We need 40,000 links a year for a toy whose body rises on a linkage. Each link joins two pins, 7.15 mm across, whose axes are 82.5 mm apart. The pins belong to a brick system with 7.3 mm holes, 8 mm counterbores 0.9 mm deep and rods 9.9 mm thick; they snap behind a rod of that thickness.

Take the lower pin as datum, with x toward the other pin and y upward in the lowered pose. During the lift the body may sag onto the link. It must then meet a round surface of 4.95 mm radius about (30, 9.8). At the end of the lift, a straight driven arm comes to lie along the link's other side, 4.95 mm from the pin line, and presses with up to 11 N.

Neighbouring layers leave 10.1 mm across the link. Children will want further holes at the 10 mm pitch where there is room.

The link is a straight rod, 9.9 mm square, because the arm needs a flat side to lie against and the pins need that thickness to snap behind. The two pivots are 82.5 mm apart, which is off the 10 mm pitch. The other holes therefore count from the lower pivot, and one more follows 10 mm beyond the upper. The rod is 112.4 mm long.

For the body's rest I add a lobe, 9.9 mm across, centred at (30, 9.8) and joined to the rod at full width. It has a hole of its own, which also avoids a thick lump.

Suppose the arm's 11 N acts at mid-span: 11 × 82.5 / 4 = 227 N mm. At a hole the section modulus is about 92 mm³, so the stress is 2.5 MPa. ABS carries that easily.

The link is injection moulded with the parting at mid-thickness. Holes open by 1 degree both ways, and pockets between them even out the walls.

The model, in build123d:

```python
"""Upper link. It turns on its second hole and its last but one.

The origin is the middle of the first hole, so the lower pivot lies at x = 10.
"""

import functools
import math
from build123d import *

GRID = 10
BEAM = 9.9  # section of every rod
HALF = BEAM / 2
DRAFT, FULL_DRAFT = 0.7, 1
HOLE = 7.3  # peg hole, at its waist
MOUTH, MOUTH_DEPTH = 8, 0.9  # counterbore
AXLE, RIB = HOLE - 0.2, 2.2  # cross axle: over the ribs, one rib
GRIP, RIB_PLAY = 0.07, 0.06  # interference of axles in cross holes, over one pair of ribs; play at the other pair and at all flanks
LAND = 4  # straight part of a cross hole
SIDES = (1, -1)  # both ways from a middle plane
LIFT_ARM = 80
KNEE = 2.5  # puts the upper pivot off the 10 mm pitch
BOX_REST = (30, 9.8)  # middle of the lobe, from the lower pivot; the body rests on it if it sags
UPPER_LINK = LIFT_ARM + KNEE
CUT = Mode.SUBTRACT


def lean(height, angle=DRAFT):
    return height * math.tan(math.radians(angle))


def drafted(sketch, z0, z1, angle=DRAFT):
    """The sketch raised from z0 to z1, narrowing on the way."""
    start = Plane((0, 0, z0), z_dir=(0, 0, z1 - z0))
    solids = [Solid.extrude(Pos(0, 0, z0) * face, (0, 0, z1 - z0)) for face in sketch.faces()]
    if angle:
        solids = [s.draft([f for f in s.faces() if f.bounding_box().size.Z > abs(z1 - z0) / 2], start, angle) for s in solids]
    return Compound(solids)


def barrelled(sketch, height, middle=0):
    """The sketch raised both ways from a parting in its middle."""
    with BuildPart() as body:
        for s in SIDES:
            add(drafted(sketch, middle, middle + s * height / 2, FULL_DRAFT))
    return body.part


def turned(*points):
    """A solid of revolution about z, from (radius, z) points."""
    with BuildPart() as body:
        with BuildSketch(Plane.XZ):
            Polygon(*points, align=None)
        revolve(axis=Axis.Z)
    return body.part


def both_ends(*points):
    """The points, and their mirror image below z = 0."""
    return [*points, *[(r, -z) for r, z in points[::-1] if z]]


def slab(x0, x1, y0, y1, radius=0):
    with BuildSketch() as outline:
        with Locations(((x0 + x1) / 2, (y0 + y1) / 2)):
            RectangleRounded(abs(x1 - x0), abs(y1 - y0), radius) if radius else Rectangle(abs(x1 - x0), abs(y1 - y0))
    return outline.sketch


def discs(diameter, *centres):
    with BuildSketch() as outline:
        with Locations(*centres or [(0, 0)]):
            Circle(diameter / 2)
    return outline.sketch


@functools.cache
def peg_hole():
    """The system's hole through a rod, with a counterbore at each end."""
    seat = HALF - MOUTH_DEPTH
    return turned(*both_ends((HOLE / 2, 0), (HOLE / 2 + lean(seat, FULL_DRAFT), seat), (MOUTH / 2 - 0.02, seat), (MOUTH / 2, HALF + 0.2), (0, HALF + 0.2)))


def cross(span, rib, *turns):
    with BuildSketch() as outline:
        for turn in turns or (0, 90):
            Rectangle(span, rib, rotation=turn)
    return outline.sketch


def cross_slots(turns, flare=0):
    """A loose slot at each turn, and a tight one square to it. The part round them springs oval on two ribs' tips, so that a child can push it onto its axle; this link has no such slots."""
    width = RIB + RIB_PLAY + flare
    return cross(AXLE + RIB_PLAY + flare, width, *turns) + cross(AXLE - GRIP + flare, width, *[turn + 90 for turn in turns])


@functools.cache
def cross_hole(length=BEAM, turns=(0,)):
    """Takes a cross axle; it grips with a straight land in its middle."""
    with BuildPart() as hole:
        add(drafted(cross_slots(turns), -LAND / 2, LAND / 2, 0))
        for s in SIDES:
            add(drafted(cross_slots(turns, 2 * lean((length - LAND) / 2)), s * length / 2, s * LAND / 2))
        with Locations((0, 0, length / 2), Location((0, 0, -length / 2), (180, 0, 0))):
            add(turned((0, 0), (2.4, 0), (1.4, -0.6), (0, -0.6)))  # lead-in
    return hole.part


@functools.cache
def web_pockets():
    """The four small pockets between two holes of a rod."""
    with BuildSketch() as pair:
        for s in SIDES:
            Polygon((0, s * 2), (s * 1.75, s * 3.9), (-s * 1.75, s * 3.9), align=None)
    return Compound([solid for s in SIDES for solid in drafted(pair.sketch, s * HALF, s * (HALF - 2.8), FULL_DRAFT).solids()])


def row(count, first=0):
    return [(first + k * GRID, 0) for k in range(count)]


def plain_rod(holes, round_ends, keyed=False):
    length = holes[-1][0]
    with BuildPart() as rod:
        with BuildSketch() as outline:
            with Locations((length / 2, 0)):
                SlotCenterToCenter(length, BEAM) if round_ends else RectangleRounded(length + BEAM, BEAM, 0.5)
        add(barrelled(outline.sketch, BEAM))
        with Locations(*holes[keyed:]):
            add(peg_hole(), mode=CUT)
        if keyed:
            add(cross_hole(), mode=CUT)
        with Locations(*[((a[0] + b[0]) / 2, 0) for a, b in zip(holes, holes[1:])]):
            add(web_pockets(), mode=CUT)
    return rod.part


x, y = GRID + BOX_REST[0], BOX_REST[1]
with BuildPart() as link:
    add(plain_rod(row(9) + row(2, GRID + UPPER_LINK), False))
    with BuildSketch() as lobe:
        add(discs(BEAM, (x, y)))
        add(slab(x - HALF, x + HALF, HALF - 0.5, y))
    add(barrelled(lobe.sketch, BEAM))
    with Locations((x, y)):
        add(peg_hole(), mode=CUT)

result = link.part
```
